An F-theta lens of 1.1 kg hangs below a 12 mm shelf on a moving welding head, and this adapter holds it in line with the beam. The shelf has a 72 mm opening and four M4 threads, 8 mm deep, on a 99 mm circle about the beam; the lens has an M85 x 1 thread 10 mm long, above a shoulder of 90 mm and a body that widens to 106 mm. The head stops with up to 10 m/s², stray laser light may strike the adapter, and 100 are needed a year.

Thread, seat and outside share one axis, so the adapter is a turned ring. It starts from 6061-T6 tube, which saves boring out the middle.

The ring is 14 mm thick: the lens thread engages over its full 10 mm with 4 mm spare above it. The lens's shoulder seats on the lower face. The outside is 112 mm, which leaves 2.75 mm of metal beyond the counterbores on the 99 mm circle, and 1.75 mm at the chamfered lower edge. Those are 4.5 mm deep, so the M4 heads end 0.5 mm inside the lower face and clear the lens. The lens body hides them, so the ring is fixed first and the lens screwed in after.

Black anodising reflects less stray light than bare aluminium, but does not absorb it all: at the laser's 1080 nm many black dyes still reflect much of it. The load, about 11 N each of weight and of braking, is trivial for four M4 screws.

The part in CadQuery (millimetres):

```python
"""Lens ring, drawn upside down: z = 0 lies against the shelf, and z = 14 is the lower face, where the lens seats."""

import cadquery as cq

CLEAR = {3: 3.4, 4: 4.5, 5: 5.5, 6: 6.6, 8: 9}
COUNTERBORE = {3: 6.5, 4: 7.5, 5: 9, 6: 11, 8: 14}
LENS_THREAD = 85
LENS_RING_D = 112
LENS_RING_T = 14
LENS_RING_PCD = 99

ring = (
    cq.Workplane("XY")
    .circle(LENS_RING_D / 2)
    .circle(LENS_THREAD / 2)
    .extrude(LENS_RING_T)
    .faces(">Z")
    .edges(cq.selectors.RadiusNthSelector(-1))
    .chamfer(1)
)
ring = (
    ring.faces(">Z")
    .workplane(origin=(0, 0, LENS_RING_T))
    .polarArray(LENS_RING_PCD / 2, 0, 360, 4)
    .cboreHole(CLEAR[4], COUNTERBORE[4], 4.5)
)

result = ring
```
